Loops of glass fibre in an oval tray must stay in when the tray is tilted, yet be seen without opening it. This part closes the tray.

Datum: the tray's centre, at the top of its supports.
- Inside of the oval wall: 216.6 by 80.6 mm, corners R30.3, at its foot. Its draft of 1° widens this to 217 by 81 mm at the top of the supports.
- Six supports, at the middle of both ends and at x ±63 on both long sides.
- Above each is a rigid nib that reaches 1.4 mm in from the wall, its underside 0.7 mm above the support.
- The tray's two fixing screws, at x ±73 on the centre line, must be reached by a screwdriver with the tray closed.
- Fitted and removed by hand, without tools, many times.
- -10 to +60 °C, indoors. Quantity: 3,000 a year.

The nibs are rigid, so the lid has to bend past them and spring flat again. Clear PET film, 0.5 mm thick, does that and shows the loops. It is cut on a steel-rule die, a cheap tool for a flat outline.

At 216 by 80 mm with R30 corners, it would have 0.3 mm play at the wall's foot, and has 0.5 mm all round where it lies. Each nib then laps its edge by 0.9 mm, and 0.2 mm is left above the film. To fit it, one tucks one end under its nib, bows the sheet across its width to let the long sides snap under theirs, then bows the free end under the last.

Two 18 mm holes lie over the fixing screws. A screwdriver passes through them, and they also take a finger to bow and lift the lid, so it needs no separate pull.

The model, in FreeCAD:

```python
"""Tray lid."""

import FreeCAD as App
import Part
from FreeCAD import Vector

TRAY_L = 220
TRAY_W = 84
TRAY_R = 32
WALL = 1.7
TRAY_SCREWS = 146
LID_T = 0.5
LID_GAP = 0.3
LID_HOLE = 18
LID = (TRAY_L - 2 * (WALL + LID_GAP), TRAY_W - 2 * (WALL + LID_GAP), TRAY_R - WALL - LID_GAP)

length, width, radius = LID

holes = [
    Part.makeCylinder(LID_HOLE / 2, LID_T, Vector(x, 0, 0))
    for x in (-TRAY_SCREWS / 2, TRAY_SCREWS / 2)
]

plate = Part.makeBox(length, width, LID_T, Vector(-length / 2, -width / 2, 0))
corners = [e for e in plate.Edges if e.BoundBox.ZLength > LID_T / 2]
result = plate.makeFillet(radius, corners).cut(holes)

Part.show(result)
```
